The electrics of a benchtop spin coater are reached, cooled and fed with mains through one removable panel at the rear. Positions (x, z) in mm: x from the seam between cabinet and console, z from the bench.
- It closes the console, whose outside ends at x 287 and z 305 with a 24 radius between, down to the skirt at z 25. A neighbouring panel begins at x -19.5.
- M4 nuts: x -11 and x 275, each at z 50, 160, 268; also (143.5, 293). The two sides belong to separate weldments.
- Fan blowing inward: centre (130, 235), bore 57, M4 screws on a 50 square. Its blades turn 1.5 behind the panel; no finger may reach them (ISO 13857).
- The air must leave through this panel too.
- IEC C14 inlet: centre (185, 100), body 27.1 × 31.6, M3 screws 40 apart, level.
- M4 earth stud at (150, 100).
- 120 a year.

Fan guard, air outlet, inlet and earth all go into one flat sheet, 2 mm 5052-H32, laser cut, brushed and anodised. It stays bare round the earth stud, because anodising insulates.

The guard is cut into the panel itself: nine slots 4 mm wide, their lengths following the fan's bore. ISO 13857 asks 2 mm of distance behind slots up to 4 mm wide, and the blades turn 2 + 1.5 = 3.5 mm behind the outer face. Slots of 6 mm would need 10 mm.

The air leaves by fourteen slots of 45 × 3 mm beside the inlet. They open about 1,860 mm² against 1,660 in the guard, so the outlet doesn't throttle the fan.

The holes for the panel's own M4 screws are 5.5 mm, which lets it span two weldments that never line up exactly. The inlet's cut-out is 27.5 × 32 mm, 0.2 mm clear all round. The upper right corner has a radius of 23 mm to follow the console, 1 mm inside its outline.

The part in CadQuery (millimetres):

```python
"""Console rear panel. z = 0 is its lower edge, 25 above the bench; y = 0 is its inner face."""

import math
import cadquery as cq

CLEAR = {3: 3.4, 4: 4.5, 5: 5.5, 6: 6.6}  # ISO 273, medium
CLINCH = {3: (6.3, 1.5, 4.2), 4: (7.9, 2, 5.4)}  # self-clinching nuts: across, high, hole
EDGE, FINE_EDGE = 0.5, 0.3
SKIRT_Z = 25
CONSOLE_W = 287
CONSOLE_TOP = 305
NOSE_D = 48.3
NOSE_R = NOSE_D / 2
CONSOLE_MID = CONSOLE_W / 2
PANEL_T, PANEL_INSET, PANEL_SCREW_INSET, PANEL_SPLIT_X, PANEL_CORNER_R = 2, 1, 12, -19, 2
PANEL_SCREW_Z = (50, 160, 268)
BULKHEAD_PANEL_SCREWS = [(PANEL_SPLIT_X + 8, z) for z in PANEL_SCREW_Z]
CONSOLE_PANEL_SCREWS = [*[(CONSOLE_W - PANEL_SCREW_INSET, z) for z in PANEL_SCREW_Z], (CONSOLE_MID, CONSOLE_TOP - PANEL_SCREW_INSET)]
FAN_AT = (130, 235)
INLET_AT = (185, 100)
EARTH_AT = (150, 100)
GUARD_SLOT_W, GUARD_PITCH, GUARD_SLOTS = 4, 6, 9
AIR_SLOT_L, AIR_SLOT_W, AIR_SLOT_PITCH, AIR_SLOTS, AIR_SLOTS_AT = 45, 3, 7, 14, (237, 100)
INLET_CUT = (27.5, 32)
INLET_SCREW_PITCH = 40
FAN_SCREW_PITCH = 50
FAN_BORE = 57


def pair(middle, pitch):
    return [(middle[0] + side * pitch / 2, middle[1]) for side in (-1, 1)]


FAN_SCREWS = [(FAN_AT[0] + i * FAN_SCREW_PITCH / 2, FAN_AT[1] + j * FAN_SCREW_PITCH / 2) for i in (-1, 1) for j in (-1, 1)]
INLET_SCREWS = pair(INLET_AT, INLET_SCREW_PITCH)
edge = FINE_EDGE

left, right, top = PANEL_SPLIT_X + EDGE, CONSOLE_W - PANEL_INSET, CONSOLE_TOP - PANEL_INSET
panel = (
    cq.Workplane("XZ", origin=(0, 0, -SKIRT_Z))
    .polyline([(left, SKIRT_Z), (right, SKIRT_Z), (right, top), (left, top)])
    .close()
    .extrude(-PANEL_T)
    .edges("|Y and (<X or <Z)")
    .fillet(PANEL_CORNER_R)
    .edges("|Y and >X and >Z")
    .fillet(NOSE_R - PANEL_INSET)
)

inlet = (
    cq.Workplane("XZ", origin=(0, 0, -SKIRT_Z))
    .center(*INLET_AT)
    .rect(*INLET_CUT)
    .extrude(-PANEL_T)
    .edges("|Y")
    .fillet(2)
)
panel = panel.cut(inlet)

# the air's way out
air_slots = [(AIR_SLOTS_AT[0], AIR_SLOTS_AT[1] + (k - (AIR_SLOTS - 1) / 2) * AIR_SLOT_PITCH) for k in range(AIR_SLOTS)]
panel = panel.pushPoints(air_slots).slot2D(AIR_SLOT_L, AIR_SLOT_W).cutBlind(-PANEL_T)

for k in range(GUARD_SLOTS):  # the fan's guard
    across = (k - (GUARD_SLOTS - 1) / 2) * GUARD_PITCH
    length = round(2 * math.sqrt(FAN_BORE**2 / 4 - across**2))
    panel = panel.pushPoints([(FAN_AT[0], FAN_AT[1] + across)]).slot2D(length, GUARD_SLOT_W).cutBlind(-PANEL_T)

# Holes for screws and clinch parts stay square, so they follow the bevels.
panel = panel.faces("|Y").edges().chamfer(edge)
for spots, diameter in ((BULKHEAD_PANEL_SCREWS + CONSOLE_PANEL_SCREWS, CLEAR[5]), (FAN_SCREWS, CLEAR[4]), (INLET_SCREWS, CLINCH[3][2]), ([EARTH_AT], 4)):
    panel = panel.pushPoints(spots).circle(diameter / 2).cutBlind(-PANEL_T)

result = panel
```
